A drone's landing leg ends in a joint that holds its skid crosswise. The joint comes apart into two halves, in the plane of both tubes, so that a broken skid can be changed. Use one shape for both halves.

Measure from where the two axes meet. The skid is a 10 mm tube with a 2.7 mm hole through its middle, square to the joint's plane. The leg is a tube of 16 mm outside and 14 mm inside. It ends 7 mm above the skid's axis and has a 2.7 mm hole through both walls at 16 mm, also square to the plane. An M2.5 × 20 bolt with a 2.75 mm lock nut is foreseen through the skid.

In a hard landing an end of the skid takes up to 18 N, 140 mm out. The leg must neither turn nor pull out. We build 2,000 aircraft, with two joints each, every year: 8,000 halves.

Two crossing seats, a peg and a boss in one piece suit moulding, and 8,000 a year from one cavity pays for the mould. PA6-GF30 gives stiffness in thin walls.

To mate with its own copy, the half has one ear with a 2.7 mm clearance hole and one with a 3.5 mm hole for a threaded insert, 14.5 mm to each side. Turned over, each meets its opposite.

The faces stop 0.1 mm short of the middle, so the screws close a 0.2 mm gap onto the tubes. The skid's sleeve is 32 mm long with 2 mm walls. The leg's socket grips 21 mm of tube, against a ledge at 7 mm. A 2.5 mm peg enters the hole in the tube's wall and stops it turning or pulling out.

The boss over the skid is 8.3 mm high, so two halves take 16.6 mm of the bolt and leave 3.4 mm for the nut. All seats open toward the parting face and need no slides.

The model, in FreeCAD:

```python
"""Tee half."""

import math

import FreeCAD as App
import Part
from FreeCAD import Vector

m25_clear = 2.7
insert_hole = 3.5
tube_d, tube_bore = 16, 14
rod_d = 10
peg_d = 2.5  # clocks a clamp on its tube
nip = 0.2
tee_peg = 16
tee_half_len, tee_seat, tee_top, tee_ear, tee_ear_t, tee_boss = 16, 7, 28, (14.5, 24), 4, 8.3

X, Y, Z = Vector(1, 0, 0), Vector(0, 1, 0), Vector(0, 0, 1)


def outline(points):
    """A face through the points."""
    return Part.Face(Part.makePolygon([Vector(x, y, 0) for x, y in points + points[:1]]))


def flipped(points, sx, sy):
    return [(sx * x, sy * y) for x, y in points]


def slot(r, z):
    """The outline of the ears at height z, with ends of radius r."""
    x, y = tee_ear
    a, b = Vector(-x, y - r, z), Vector(x, y - r, z)
    c, d = Vector(x, y + r, z), Vector(-x, y + r, z)
    return Part.Wire([
        Part.LineSegment(a, b).toShape(),
        Part.Arc(b, Vector(x + r, y, z), c).toShape(),
        Part.LineSegment(c, d).toShape(),
        Part.Arc(d, Vector(-x - r, y, z), a).toShape(),
    ])


tee_sleeve = [(tee_half_len, 4), (tee_half_len - 0.3, 7.7), (tee_half_len - 2.7, 7.7), (tee_half_len - 3, 7)]
tee_socket = [(0, -5), (4.5, -5), (7.9, 0), (10.2, 7), (10.2, tee_top - 8), (11.5, tee_top - 7.5), (11.5, tee_top - 0.4), (7, tee_top), (0, tee_top)]
tee_bore = [(0, 0), (5.8, 0), (6.5, tee_seat - 0.1), (tube_d / 2, tee_seat), (tube_d / 2, tee_top + 1), (0, tee_top + 1)]


def make_tee_half():
    """The skid's axis is X, the leg's Y."""
    sleeve = outline([(tee_half_len, 0), *tee_sleeve, *flipped(tee_sleeve[::-1], -1, 1), (-tee_half_len, 0)])
    tee = sleeve.revolve(Vector(), X, 360)
    tee = tee.fuse(outline(tee_socket).revolve(Vector(), Y, 360))

    ear_h = tee_ear_t + nip / 2
    ear_r = 6.8 / 2
    ears = Part.makeLoft([slot(ear_r, 0), slot(ear_r - ear_h * math.tan(math.radians(1)), ear_h)], True, True)
    tee = tee.fuse(ears)
    # the boss's seam lies inside the socket
    tee = tee.fuse(Part.makeCone(3.8, 3.5, tee_boss).rotated(Vector(), Z, 90))
    tee = tee.common(Part.makeBox(100, 100, 50, Vector(-50, -50, nip / 2)))

    tee = tee.cut(Part.makeCylinder(3.5, 3, Vector(0, 0, tee_boss)))
    rod = Part.makeCylinder(rod_d / 2, 3 * tee_half_len, Vector(0, 0, -1.5 * tee_half_len))
    tee = tee.cut(rod.rotated(Vector(), Y, 90))
    tee = tee.cut(outline(tee_bore).revolve(Vector(), Y, 360))
    tee = tee.fuse(Part.makeCylinder(peg_d / 2, 1.5, Vector(0, tee_peg, tube_bore / 2)))
    tee = tee.removeSplitter()

    # the holes' seams are turned out of the plane of the bore's end
    for x, y, d in [(0, 0, m25_clear), (*tee_ear, m25_clear), (-tee_ear[0], tee_ear[1], insert_hole)]:
        hole = Part.makeCylinder(d / 2, tee_top, Vector(x, y, 0))
        tee = tee.cut(hole.rotated(Vector(x, y, 0), Z, 45))
    return tee.removeSplitter()


result = make_tee_half()
Part.show(result)
```
